Design the impeller of a small centrifugal pump that feeds pesticide to a drone's sprayers. Heights are from the joint face of the housing; minus is toward the inlet.

- Duty: about 2 bar at 10,000 rpm and at least 3 litres a minute. The liquid can hold powder.
- The chamber is 44.4 mm across. Its floor is at -16.5 near the rim, round an inlet 21 mm wide. The wall behind the impeller is at -2, round a well 22.2 mm wide in which the magnet turns.
- It turns on a fixed 4 mm pin, through two carbon bushes, 6 mm outside and 5 long, with flanges 9 x 1 mm. Seen from the magnet's end, it turns anticlockwise.
- The flanges run between ceramic rings, 9 mm across, whose faces are at -8.1 and 21.7. The front ring lies on a 7.6 mm hub of the housing, which comes up through the inlet. Leave 0.3 mm of end play.
- A ring magnet, 20.5 x 10.2 x 16 mm, sits from 3 to 19. Its bore has a flat 4.3 mm from the axis. It must not slip or come off.
- 60,000 a year.

Pressure sets the diameter. At 10,000 rpm the vane tips, 19.5 mm from the axis, move at 20.4 m/s, and half of density times speed squared is 2.1 bar. So the disc is 40 mm across.

I mould it in PP-GF30, which stands the chemicals. Six swept vanes stand on an open 2 mm disc. Without a front shroud, powder has fewer places to lodge, and the mould opens straight. The vanes end less than 1 mm from the chamber's floor near the rim. Six 3 mm holes near the hub let the pressure behind the disc out, which eases the load on the thrust rings.

The hub is 27.5 mm long. With two flanges that makes 29.5 between faces 29.8 apart. A flat on it drives the magnet, and its end is staked over into a 12.4 mm head, so the magnet needs no screw or glue.

The model, in build123d:

```python
"""Impeller. It runs on two flanged bushes. The hub's end is staked over the magnet.
The housing's joint face is at z = 74, and the inlet lies below it."""

from math import acos, cos, radians, tan
from build123d import *

PUMP_FACE = 74
IMPELLER_Z = (PUMP_FACE - 7, PUMP_FACE + 20.5)
BUSH_D = 6
BUSH_LENGTH = 5
HERE = Location()
AFT = Plane.XZ.location  # sketch in x and z, height toward -y


def slope(degrees):
    return tan(radians(degrees))


def rect(x0, x1, y0, y1, r=0):
    return [(x0, y0, r), (x1, y0, r), (x1, y1, r), (x0, y1, r)]


def outline(corners, z=0, grow=0):
    """A closed outline through corners (x, y, radius) at height z, grown outward."""
    points = [Vector(c[0], c[1], z) for c in corners]
    hand = 1 if sum(a.cross(b).Z for a, b in zip(points, points[1:] + points[:1])) > 0 else -1
    turns = []
    for k, corner in enumerate(corners):
        a, b = (points[k] - points[k - 1]).normalized(), (points[(k + 1) % len(points)] - points[k]).normalized()
        tip = points[k] + Vector(a.Y + b.Y, -a.X - b.X) * (hand * grow / (1 + a.dot(b)))
        if len(corner) > 2 and corner[2]:
            r = max(corner[2] + (grow if a.cross(b).Z * hand > 0 else -grow), 0.3)
            half = acos(a.dot(b)) / 2
            turns.append((tip - a * r * tan(half), tip + (b - a).normalized() * r * (1 / cos(half) - 1), tip + b * r * tan(half)))
        else:
            turns.append((tip,))
    edges = []
    for turn, following in zip(turns, turns[1:] + turns[:1]):
        if len(turn) == 3:
            edges.append(Edge.make_three_point_arc(*turn))
        edges.append(Edge.make_line(turn[-1], following[0]))
    return Wire(edges)


def lofted(sections, at=HERE):
    """A loft through sections (corners, z, grow), creased at each."""
    return at * Solid.make_loft([outline(*section) for section in sections], ruled=True)


def extruded(corners, z0, z1, draft=0, grow=0, at=HERE):
    """An outline extruded from z0 to z1, narrowing by the draft."""
    if draft:
        return lofted([(corners, z0, grow), (corners, z1, grow - abs(z1 - z0) * slope(draft))], at)
    return at * Solid.extrude(Face(outline(corners, z0, grow)), (0, 0, z1 - z0))


def revolved(profile, at=HERE):
    """A profile (r, z, radius) revolved about z."""
    return at * Solid.revolve(AFT * Face(outline(profile)), 360, Axis.Z)


def boss(d, z0, z1, draft=0, at=HERE):
    return revolved([(0, z0), (d / 2, z0), (d / 2 - abs(z1 - z0) * slope(draft), z1), (0, z1)], at)


def cut(*tools):
    add(tools, mode=Mode.SUBTRACT)


raw = False

z, (front, back), seat = PUMP_FACE, IMPELLER_Z, BUSH_D / 2 - 0.02
end = [(4.85, z + 22.1), (seat, z + 22.1)] if raw else [(6.2, z + 19), (6.2, back), (seat, back)]
bore = [(seat, back - BUSH_LENGTH), (2.5, back - BUSH_LENGTH), (2.4, z + 7), (2.5, front + BUSH_LENGTH), (seat, front + BUSH_LENGTH), (seat, front)]
with BuildPart() as impeller:
    add(revolved([(20, front), (20, z - 5), (6.1, z - 5), (5.9, z + 3), (5.04, z + 3), (4.88, z + 19), *end, *bore]))
    cut(extruded(rect(4.25, 8, -4, 4), z + 3, z + (23 if raw else 19), -0.6))
    with PolarLocations(0, 6):
        add(extruded([(5, 0), (14, 0, 12), (18.5, -6), (17.2, -7), (13, -1.8, 10), (5, -1.8)], z - 6.5, 58.2, 1))
    with PolarLocations(8.5, 6, 24):
        cut(boss(3, front, z - 5))  # balance holes

result = impeller.part
```
